- Carries an optical encoder module, its upright board and a clip-on cover on the warm back of a stepper. Datum: the motor's back and axis; the module is on the -x side.
- Motor: a 15 mm hole true to the shaft, at least 1.2 mm deep; two M2 threads at y = ±11.5.
- Code disc 25 mm, mid-plane 7.2 up, on a turning 12.4 mm sleeve.
- Module: body from x = -7.8 to -19.5, 14 wide, underside at 2.1. Ears at 8.1 with screw holes at x = -14.5, y = ±10.48, for 2.2 mm tapping screws. Aligning recesses there, 3.45 wide and 1 deep.
- Board: inner face at x = -21.4, from 3.2 to 14.4 up; a plug pushes it toward the module, 10.6 up. Forked ribs in the cover hold its top edge.
- Cover: rim at 2 up, inside radius 14.1. Two hooks at x = -9, 4 wide, spanning y = 11.2 to 12.5 on each side, with 0.5 mm barbs facing inward, 0.95 mm below the rim. A window in the flat front, 17.4 wide, open at the rim.

Disc and sensor must share one centre, so everything starts from a 14.95 mm pilot that enters the motor's bored hole.

The base is moulded in PBT-GF30, which stands the motor's heat and holds the screws. It is a 2 mm plate with a 13 mm hole, 0.3 mm clear of the turning sleeve.

Two posts lift the module's ears to 8.1 mm. On each is a 3.4 mm peg, 0.6 mm high, that enters an aligning recess, so the screws only clamp and don't locate. The module can slide in over the disc and drop onto the pegs. A rib runs from each post to the board's inner face and backs it up to 7.6 mm. The plug pushes 3 mm higher, so the ribs share its push with the cover's forks, and the plug should go in only with the cover on.

Beside the posts are two openings for the cover's hooks. A 0.8 mm ledge catches each barb, and 0.8 mm of room behind the hook lets it bend back for release. A curved lip, 1.2 mm high, centres the cover's round end.

CAD program (CadQuery, mm):

```python
"""Encoder base."""

import math
import cadquery as cq

LEAD_IN = 0.3
BASE_T, BASE_INSET = 2, 0.8
COVER_R = 15.4
COVER_FRONT = 26.4
COVER_CORNER = 2
COVER_WALL, PLASTIC_DRAFT = 1.3, 0.7
SILL_W, SILL_H, SILL_T, SILL_SLIT, SILL_SLIT_Y = 16.8, 1.7, 1.1, 1.2, 5.4
LIP_T, LIP_H, LIP_SPAN = 1, 1.2, 18
HOOK_X = -9
HOOK_Y = 11.2
HOOK_W = 4
HOOK_T = 1.3
BARB = 0.5
HOOK_LEDGE = 0.8
HOOK_ROOM = 0.8
MOULD_PLAY = 0.15
BASE_SCREW_Y = 11.5
M2 = 2
BASE_PILOT_D, BASE_PILOT, BASE_HOLE = 14.95, 1.2, 13  # it enters the motor's bored hole
SENSOR_L = 11.7
SENSOR_H = 10.2
SENSOR_HOLES = 20.96
SENSOR_SLOT = 1.8
SENSOR_FRONT = 7.8
SENSOR_BACK, SENSOR_FOOT, SENSOR_EAR = SENSOR_FRONT + SENSOR_L, BASE_T + 0.1, (SENSOR_H - SENSOR_SLOT) / 2
POST_X, POST_D, POST_HOLE, PEG_D, PEG_H, RIB_T = -14.5, 4.8, 1.8, 3.4, 0.6, 1  # a peg on each post locates the sensor
POST_Y, POST_H = SENSOR_HOLES / 2, SENSOR_FOOT + SENSOR_H - SENSOR_EAR - BASE_T
BOARD_X = -SENSOR_BACK - 1.9


def tan(degrees):
    return math.tan(math.radians(degrees))


def drafted(x0, x1, width, height, draft):
    """An oblong prism that narrows upward."""
    inset = height * tan(draft)
    return (
        cq.Workplane("XY")
        .center((x0 + x1) / 2, 0)
        .rect(x1 - x0, width)
        .workplane(offset=height)
        .rect(x1 - x0 - 2 * inset, width - 2 * inset)
        .loft(ruled=True)
    )


def encoder_outline(radius, front, corner):
    """Round about the shaft, square toward -x."""
    return (
        cq.Workplane("XY")
        .moveTo(0, -radius)
        .threePointArc((radius, 0), (0, radius))
        .lineTo(-front + corner, radius)
        .tangentArcPoint((-corner, -corner))
        .lineTo(-front, -radius + corner)
        .tangentArcPoint((corner, -corner))
        .close()
    )


def hook_slot(side):
    """The opening for a hook in the base, and the recess under the ledge that its barb catches."""
    opening = cq.Workplane("XY", origin=(HOOK_X, side * (HOOK_Y + (HOOK_T + HOOK_ROOM - 0.1) / 2), 0)).box(
        HOOK_W + 2 * MOULD_PLAY, HOOK_T + HOOK_ROOM + 0.1, BASE_T, centered=(True, True, False)
    )
    recess = cq.Workplane("XY", origin=(HOOK_X, side * (HOOK_Y - BARB), 0)).box(
        HOOK_W + 2 * MOULD_PLAY, 2 * BARB, BASE_T - HOOK_LEDGE, centered=(True, True, False)
    )
    return opening.union(recess)


front, lip = COVER_FRONT - BASE_INSET, COVER_R - COVER_WALL - MOULD_PLAY
base = encoder_outline(COVER_R - BASE_INSET, front, COVER_CORNER - BASE_INSET).extrude(BASE_T, taper=PLASTIC_DRAFT)

# the lip that centres the cover
cover_lip = (
    cq.Workplane("XY", origin=(0, 0, BASE_T))
    .circle(lip)
    .circle(lip - LIP_T)
    .extrude(LIP_H)
    .intersect(
        cq.Workplane("XY", origin=(0, 0, BASE_T)).box(COVER_R, LIP_SPAN, LIP_H, centered=(False, True, False))
    )
)

# the sill in the cover's window
sill = (
    cq.Workplane("XY", origin=(-front + 0.1 + SILL_T / 2, 0, BASE_T))
    .rect(SILL_T, SILL_W)
    .extrude(SILL_H)
    .rarray(1, 2 * SILL_SLIT_Y, 1, 2)
    .rect(SILL_T, SILL_SLIT)
    .cutBlind(SILL_H)
)
base = base.union(cover_lip).union(sill)

# the sensor's posts, with ribs that back the board
post = (
    cq.Workplane(obj=cq.Solid.makeCone(POST_D / 2, POST_D / 2 - POST_H * tan(PLASTIC_DRAFT), POST_H))
    .union(drafted(BOARD_X - POST_X, -POST_HOLE, RIB_T + 0.2, POST_H - 0.5, PLASTIC_DRAFT))
    .union(cq.Workplane("XY", origin=(0, 0, POST_H)).circle(PEG_D / 2).extrude(PEG_H))
    .cut(cq.Workplane(obj=cq.Solid.makeCone(POST_HOLE / 2 - 0.05, POST_HOLE / 2 + 0.03, POST_H + PEG_H)))
)
for side in (1, -1):
    base = base.union(post.translate((POST_X, side * POST_Y, BASE_T)))

pilot = cq.Workplane("XY").circle(BASE_PILOT_D / 2).extrude(-BASE_PILOT).faces("<Z").edges().chamfer(LEAD_IN)
base = (
    base.union(pilot)
    .faces("<Z")
    .workplane(origin=(0, 0, 0))
    .hole(BASE_HOLE)
    .rarray(1, 2 * BASE_SCREW_Y, 1, 2)
    .hole(M2 + 0.2)
)

result = base.cut(hook_slot(1)).cut(hook_slot(-1))
```
